A floor robot rests its nose on one swivelling caster. You design the piece between stem and roller.

Heights are from the floor, the rest from the swivel axis.
- Well in the robot's underside: 37 mm wide at its mouth (10 mm up), 36.4 mm at its flat roof (28.2 mm up). The caster turns endlessly in it, and its thrust goes into the roof.
- Stem: steel, 4 mm, with a 6.4 mm head whose upper face is 21.5 mm up. It turns with your part.
- Roller: 18 mm in diameter, 16 mm wide, trailing by 7 mm.
- Roller pin: steel, 2 x 28 mm, 9 mm up.

The load is 5 N in normal running and 70 N when somebody presses on the robot's nose. Hair winds round the roller, so the owner must be able to pull roller and pin out by hand and push them back. One per robot, 100,000 a year.

Holding the pin and carrying the load are opposite jobs: one wants something springy, the other something solid. So I separate them.

Two cheeks beside the roller have slits, 1.4 mm wide just below the pin's seat. The 2 mm pin snaps through and spreads each leg by 0.3 mm, about 1.3% strain, which acetal takes again and again. They only keep the pin from falling out.

The load goes into two solid rests near the rim, which sit on the pin's ends. At 70 N each takes 35 N on about 2 × 1.8 mm, some 10 MPa.

Cheeks and rests hang from a moulded bell of 17.3 mm radius, whose skirt stiffens it and clears the well by about 1 mm. Its hub is pressed on the stem over 6.7 mm and ends in a 6 mm thrust face. The small radius keeps swivel friction low, and greased acetal slides easily on the roof.

The model, in build123d:

```python
"""Caster fork. Roller and pin snap into two slit cheeks, and pull out to be cleared of hair. Two solid rests on the rim carry the load."""

from math import radians, tan
from build123d import *

def pairs(*places):
    """Each place on the left and on the right."""
    return [(side * x, y) for x, y in places for side in SIDES]


def lean(height, draft=1.0):
    return height * tan(radians(draft))


SIDES = (1, -1)
WALL = 2.0
THIN = 1.8
DRAFT = 1.0
RIB_DRAFT = 0.6
CORNER = 0.9
PIN_D = 2
ROLLER_PIN_SEAT = PIN_D - 0.05
CASTER_TRAIL = 7
CASTER_WELL_D = 37
CASTER_ROOF = 28.2
ROLLER_D, ROLLER_W, STEM_D, FORK_Z, FORK_RIM_Z, THRUST_R = 18, 16, 4, 21.5, 13, 3  # stem and thrust collar are greased
PIN_REST, PIN_REST_X = (6, 3.4), 15.1  # solid seats over the ends of the roller's pin


def oblong(w, d, r=0):
    with BuildSketch() as s:
        RectangleRounded(w, d, r) if r else Rectangle(w, d)
    return s.sketch


def disc(d):
    with BuildSketch() as s:
        Circle(d / 2)
    return s.sketch


def outline(*corners):
    """A polygon; a third number rounds that corner."""
    with BuildSketch() as s:
        Polygon(*(c[:2] for c in corners), align=None)
        for x, y, r in (c for c in corners if len(c) > 2):
            fillet(s.vertices().sort_by_distance((x, y, 0))[0], r)
    return s.sketch


def section(*corners, start=0):
    """A half section (radius, height) to revolve about z from the bearing start."""
    return Rot(0, 0, start) * (Plane.XZ * outline(*corners))


def drafted(sketch, z0, z1, at=((0, 0),), draft=DRAFT):
    """The sketch extruded from z0 to z1, up or down, narrowing on its way; one at each place (x, y) or (x, y, turn)."""
    face = sketch.face()
    face, way = face if face.normal_at().Z > 0 else -face, (0, 0, abs(z1 - z0))
    solid = Solid.extrude_taper(face, way, draft) if draft else Solid.extrude(face, way)
    solid = solid if (z1 > z0) == (solid.center().Z > 0) else solid.mirror(Plane.XY)
    return [Location((x, y, z0), (0, 0, sum(turn))) * solid for x, y, *turn in at]


def stand(sketch, z0, z1, at=((0, 0),), draft=DRAFT):
    add(drafted(sketch, z0, z1, at, draft))


def bore(d, z0, z1, at=((0, 0),), lead=0.0, draft=0.0):
    """Holes from z0 to z1, with a lead-in chamfer at z0."""
    way, r = 1 if z1 > z0 else -1, d / 2
    mouth = [(r + lead, z0), (r, z0 + way * lead)] if lead else [(r, z0)]
    tool = Solid.revolve(section((0, z0), *mouth, (r - lean(abs(z1 - z0), draft), z1), (0, z1)).face(), 360, Axis.Z)
    add([Pos(x, y) * tool for x, y in at], mode=Mode.SUBTRACT)


def rod(d, start, end):
    way = Vector(end) - Vector(start)
    return Solid.make_cylinder(d / 2, way.length, Plane(start, z_dir=way))


cheek, axle_z, r = ROLLER_W / 2 + 1.6, ROLLER_D / 2, CASTER_WELL_D / 2 - 1.2
slit = [(0.6, 8), (0.7, 0), (0.7, -1.3), (1.5, -3)]
with BuildPart() as p:
    revolve(section((0, FORK_Z), (r - 1.7, FORK_Z, CORNER), (r - 1.5, FORK_RIM_Z), (r, FORK_RIM_Z), (r - 0.2, FORK_Z + WALL, CORNER + THIN), (4.2, FORK_Z + WALL), (4.1, CASTER_ROOF - 1.2), (THRUST_R, CASTER_ROOF), (0, CASTER_ROOF)), Axis.Z)
    stand(oblong(2.6, 6.4, 1), FORK_Z, axle_z - 3, pairs((cheek, CASTER_TRAIL)), RIB_DRAFT)
    extrude(Plane.YZ * Pos(CASTER_TRAIL, axle_z) * outline(*slit, *((-y, z) for y, z in reversed(slit))), cheek + 1.4, both=True, mode=Mode.SUBTRACT)
    within = drafted(disc(2 * r - THIN), FORK_Z, 0)[0]
    add([rest & within for rest in drafted(oblong(*PIN_REST), FORK_Z, axle_z + 0.3, pairs((PIN_REST_X, CASTER_TRAIL)), RIB_DRAFT)])
    add(rod(ROLLER_PIN_SEAT, (-r, CASTER_TRAIL, axle_z), (r, CASTER_TRAIL, axle_z)), mode=Mode.SUBTRACT)
    bore(STEM_D - 0.1, FORK_Z, CASTER_ROOF, lead=0.3)

result = p.part
```
